Background: a toy quadcopter shaped like a jet fighter carries two upright tail fins on its bead-foam deck. They are for looks only and don't move. Yearly need: 100,000.

Positions run from the front end of the fin's seat in the deck, in the fin's own plane, which leans out by 12 degrees.
- The seat is 54 mm long and falls 4.5 mm toward the rear.
- A slot 5.1 mm wide goes through the deck from 7.7 to 46.3 mm aft. Below the seat the deck is about 5.8 mm thick at the slot's front and 4.4 mm at its rear.
- The top may stand at most 60 mm above the datum.
- Lying on its back, the aircraft puts about 0.5 N on each tip.
- In a tumble the fin should give way and not cut anyone.
- The same piece must serve left and right.
- Moulded panel lines are wanted on both sides.

A fin that must flex and not cut wants to be soft, so I mould it flat from bead foam under steam, like the deck it stands in. It is 5 mm thick and symmetrical about its middle plane, where the mould parts, so one piece fits both sides.

The outline sweeps from a root of about 54 mm to a tip of about 23 mm and rises about 54 mm above the front of the seat. Outline corners have 2.5 mm radii, and the edges are rounded by 1.6 mm on each face, which leaves no sharp rim.

Below the root a tab 38 mm long drops through the slot, 5.1 mm deep at its front and 4.3 mm at its rear, so it stays inside the deck. Its faces give the glue area on both sides, and the shoulders before and behind it rest on the seat and set the height. Panel lines are 1.2 mm wide and only 0.5 mm deep, to leave 4 mm of foam between them.

The part in build123d (millimetres):

```python
"""Fin, drawn upright in its own plane: X runs aft, Z up and Y through its thickness.

The front end of its seat, from which the brief measures, lies at X 75, Z -3.5.
"""

import math
from bisect import bisect
from build123d import *

SIDES = (-1, 1)
LINE_W, LINE_DEPTH = 1.2, 0.5  # moulded panel lines
FOAM_GAP = 0.3  # radius of the inside corners where the tab meets the shoulders
FIN_T = 5
FIN_EDGE_R = 1.6
FIN_CORNER_R = 2.5
FIN = [(75, -3.5), (128.6, -8), (134.8, 50.8), (111.3, 50.8), (75, 2.6)]
FIN_TAB, FIN_TAB_R = [(83, -9.3), (121, -11.7)], 1.8  # its lower corners: it is glued through the whole deck
FIN_LINES = [[(79, 1.7), (112, 44.5)], [(110, 46.3), (132, 46.3)], [(84, 1.3), (92.5, 11), (98, 7.5), (93.5, 0.5)], [(79, 1.7), (116, -1.4)],
             [(94, 15.5), (106.5, 32.5), (110.5, 30), (100.5, 11.5), (98, 12.8)], [(112, 33), (109, 35.5), (114, 42.5)]]


def height(line, x):
    """Height at x of a line through points that run aft."""
    k = min(max(bisect([p[0] for p in line], x), 1), len(line) - 1)
    (x0, z0), (x1, z1) = line[k - 1], line[k]
    return z0 + (z1 - z0) * (x - x0) / (x1 - x0)


def stroke(points, wide):
    """A line of that width through the points, with round ends."""
    with BuildSketch() as line:
        for a, b in zip(points, points[1:]):
            SlotCenterPoint(((a[0] + b[0]) / 2, (a[1] + b[1]) / 2), b, wide)
    return line.sketch


with BuildPart() as fin:
    with BuildSketch(Plane.XZ) as side:
        roots = [(x, height(FIN[:2], x)) for x, _ in FIN_TAB]
        Polygon(FIN[0], roots[0], *FIN_TAB, roots[1], *FIN[1:], align=None)
        for corners, r in ((FIN, FIN_CORNER_R), (FIN_TAB, FIN_TAB_R), (roots, FOAM_GAP)):
            fillet(side.vertices().filter_by(lambda v: any(math.dist((v.X, v.Y), p) < 0.01 for p in corners)), r)
    extrude(amount=FIN_T / 2, both=True)
    fillet(fin.faces().filter_by(Axis.Y).edges(), FIN_EDGE_R)
    for s in SIDES:
        with BuildSketch(Plane.XZ.offset(s * FIN_T / 2)):
            add([stroke(line, LINE_W) for line in FIN_LINES])
        extrude(amount=-s * LINE_DEPTH, mode=Mode.SUBTRACT)

result = fin.part
```
